A telescopic boom slides on plastic pads, and I need what keeps the rear pads in place on the inner tube. There is one on each of the tube's four faces.

The inner tube is 120 × 140 mm outside with 20 mm corner radii, and 10 mm separates it from the outer tube all round. A pad is 100 mm long, 78 mm wide and 9 mm thick, with 4 mm corners. It lies on a shim of 0.2 to 2 mm, usually 0.8, and is held down by the outer tube.

A pad can carry 25 kN, and friction then drags it along the tube with about 5 kN, either way. Pads get changed when worn. Grit and grease are present. That makes 160 pieces a year.

Drag is the load, so the pad should push with its whole end against steel. A closed frame round it does that in both directions, and the pad lifts out without tools once the tubes are apart.

At 6 mm thick, the frame stands 5.2 mm up the pad's end over the usual shim. Over the 70 mm straight part of that end, 5 kN makes 14 MPa, which a plastic pad can bear. The frame also stays 4 mm clear of the outer tube, which leaves room for wear.

The window is 0.2 mm larger than the pad on every side. Outside, the frame is 130 × 90 mm. This puts nearly 15 mm of steel at the loaded ends and about 6 mm at the sides, so it stays close to the flat of the narrow face.

It is laser-cut from S355 and welded to the tube.

CAD program (CadQuery, mm):

```python
"""Tail frame."""

import cadquery as cq

PAD_L = 100
PAD_W = 78
PAD_R = 4
PAD_FRAME_L = 130
PAD_FRAME_T = 6
TAIL_FRAME_W = 90


def rect(length, width, r):
    return cq.Sketch().rect(length, width).vertices().fillet(r).reset()


def pad_outline(play=0):
    return rect(PAD_L + 2 * play, PAD_W + 2 * play, PAD_R)


width = TAIL_FRAME_W

frame = cq.Workplane("XY").placeSketch(rect(PAD_FRAME_L, width, 6)).extrude(PAD_FRAME_T)
opening = cq.Workplane("XY").placeSketch(pad_outline(0.2)).extrude(PAD_FRAME_T)

result = frame.cut(opening)
```
